Please design the seat that holds a light cross rod on top of a body rail of our survey drone. There is one on each of two parallel rails, so 40 a year.

Take the middle of the rail's top face as datum. The rail is an extruded aluminium tube, 20 mm wide and 30 mm high, with 1.5 mm walls. The rod is aluminium, 8 mm in diameter and 400 mm long, and crosses the rail at right angles with its axis 6 mm above the datum. A 3.4 mm hole runs through both side walls, parallel to the rod and 24 mm below the datum, for an M3 bolt.

The rod weighs 54 g and has no other load assigned. It must neither slide nor rattle while the rotors shake the frame at about 40 Hz. Rain, snow and -25 °C are normal.

The load is tiny; the job is to hold a rod across a tube without rattle. One piece straddles the rail and carries the rod in a closed bore. Sintered PA12 suits it: the bore and the deep slot come without tooling or supports.

The slot is 20.4 mm wide, to pass over an extrusion that varies a little. The cheeks are 2.3 mm thick, thin enough for the bolt to draw them onto the rail. The rail isn't lined at this hole, so the bolt is only nipped up. At 25 mm overall, an M3 x 30 bolt still fills its locknut.

The rod's bore is 8.3 mm, which leaves 0.15 mm all round for epoxy; this stops both sliding and rattle. With the axis 6 mm up, 1.85 mm of nylon remains between bore and rail. Seen along the rod, the outline is a slot shape 18 mm wide with round ends about the rod and the bolt.

CAD program (build123d, mm):

```python
"""Rod saddle. Its origin is on the rail's axis, 15 mm below the middle of the rail's top face; x runs along the rod, and z up."""

from build123d import *

M3_CLEAR = 3.4
SLIP, RAIL_PLAY = 0.3, 0.4  # play of a printed socket on a drawn rod, and on an extruded rail
RAIL_W = 20
RAIL_H = 30
ROD_D = 8
ROD_Z = 21
SADDLE_W, SADDLE_LEN = 25, 18
DECK_BOLT_Z = -9
CUT = Mode.SUBTRACT


def block(xs, ys, zs, mode=Mode.ADD):
    with Locations((sum(xs) / 2, sum(ys) / 2, sum(zs) / 2)):
        Box(*(abs(b - a) for a, b in (xs, ys, zs)), mode=mode)


def about(size, middle=0):
    return middle - size / 2, middle + size / 2


with BuildPart() as saddle:
    with BuildSketch(Plane.YZ):
        SlotCenterPoint((0, (ROD_Z + DECK_BOLT_Z) / 2), (0, ROD_Z), SADDLE_LEN)
        with Locations((0, ROD_Z)):
            Circle((ROD_D + SLIP) / 2, mode=CUT)
        with Locations((0, DECK_BOLT_Z)):
            Circle(M3_CLEAR / 2, mode=CUT)
    extrude(amount=SADDLE_W / 2, both=True)
    block(about(RAIL_W + RAIL_PLAY), about(2 * SADDLE_LEN), (-RAIL_H, RAIL_H / 2), CUT)

result = saddle.part
```
